- A wedge that leads the eye from a robot's waist down to the front of its cabinet roof. Appearance only; it carries nothing but a resting hand.
- Datum: the flat roof and the robot's centre line.
- It stands on the roof against the front of a plinth. That face lies 155 mm ahead of centre up to 8 mm high, then leans back to 140 mm at 48 high and 128 mm at 81 high.
- A notch in the plinth, 84 mm wide at its lower edge, ends 53 mm above the roof. The wedge should start there.
- The roof is flat to about 260 mm ahead of centre.
- Rain and sun; painted grey like the plinth.
- One for each of 12 robots a year.

What matters here is a clean line and a close fit against a face that leans at two angles. Nylon powder printing gives both without a mould, and the piece is filled and painted with the plinth.

The top edge is 80 mm wide, just inside the notch, and 53 mm up. From there the wedge widens and runs forward to a tip 160 mm wide, 222 mm ahead of centre. That is 67 mm in front of the plinth and well inside the flat of the roof. The last 15 mm down to the roof are nearly upright, so the tip doesn't end in a fragile feather edge.

The back is cut to the plinth's own shape, and the side walls end on it as glue faces. Inside it is hollow, and open below and behind, which saves powder and lets it fall out. The wall is 4 mm thick at the tip and grows to between 7 and 10 mm at the plinth, which widens the glue faces. The outer edges are rounded by 5 mm.

The part in build123d (millimetres):

```python
"""Plinth nose."""

from functools import cache
from build123d import *

CUT = Mode.SUBTRACT
WALL = 3  # of printed shells


def both_halves(half):
    return [*half, *[(-u, v) for u, v in reversed(half)]]


UPPER_Z = 567
UPPER_H = 370
RIM_SEAT = 2
TOP_Z = UPPER_Z + UPPER_H + RIM_SEAT
TOP_UNDER = 9
TOP_WALL = 2.8
PLINTH_Z, NECK_Z = TOP_Z + TOP_UNDER + TOP_WALL, 1032
PLINTH_H = NECK_Z - PLINTH_Z
PLINTH = ((0, 190, 155), (8, 190, 155), (48, 147, 140), (PLINTH_H, 137, 128))  # height, half width, half depth
NOTCH_DEEP = 28
NOSE = ((0, 80, -222, 118), (15, 76, -220, 116), (PLINTH_H - NOTCH_DEEP, 40, -141, 44))  # height, half width at the tip, tip, half width at the root
NOSE_ROOT = -136


def outline(points, radius=0, inset=0):
    with BuildSketch() as sketch:
        with BuildLine():
            Polyline(*points, close=True)
        make_face()
        if inset:
            offset(amount=-inset, kind=Kind.INTERSECTION)
        if radius:
            fillet(sketch.vertices(), radius)
    return sketch.sketch


@cache
def plinth_body(inset=0):
    with BuildPart() as body:
        for k, (z, half_x, half_y) in enumerate(PLINTH):
            with BuildSketch(Plane.XY.offset(z - (0, inset / 2, 0, inset)[k])):
                RectangleRounded(2 * (half_x - inset), 2 * (half_y - inset), 6 - inset)
        loft(ruled=True)
    return body.part


def body(inset, mode):
    sections = [Pos(0, 0, z - (0, inset, 2 * inset)[k]) * outline(both_halves([(tip_x - inset, tip + inset), (root_x - 2 * inset, NOSE_ROOT)])) for k, (z, tip_x, tip, root_x) in enumerate(NOSE)]
    loft(sections, ruled=True, mode=mode)

with BuildPart() as nose:
    body(0, Mode.ADD)
    fillet([e for e in nose.edges() if 1 < e.center().Z < NOSE[-1][0] - 1 and e.center().Y < NOSE_ROOT - 1], 5)
    body(WALL + 1, CUT)
    add(plinth_body(), mode=CUT)

result = nose.part
```
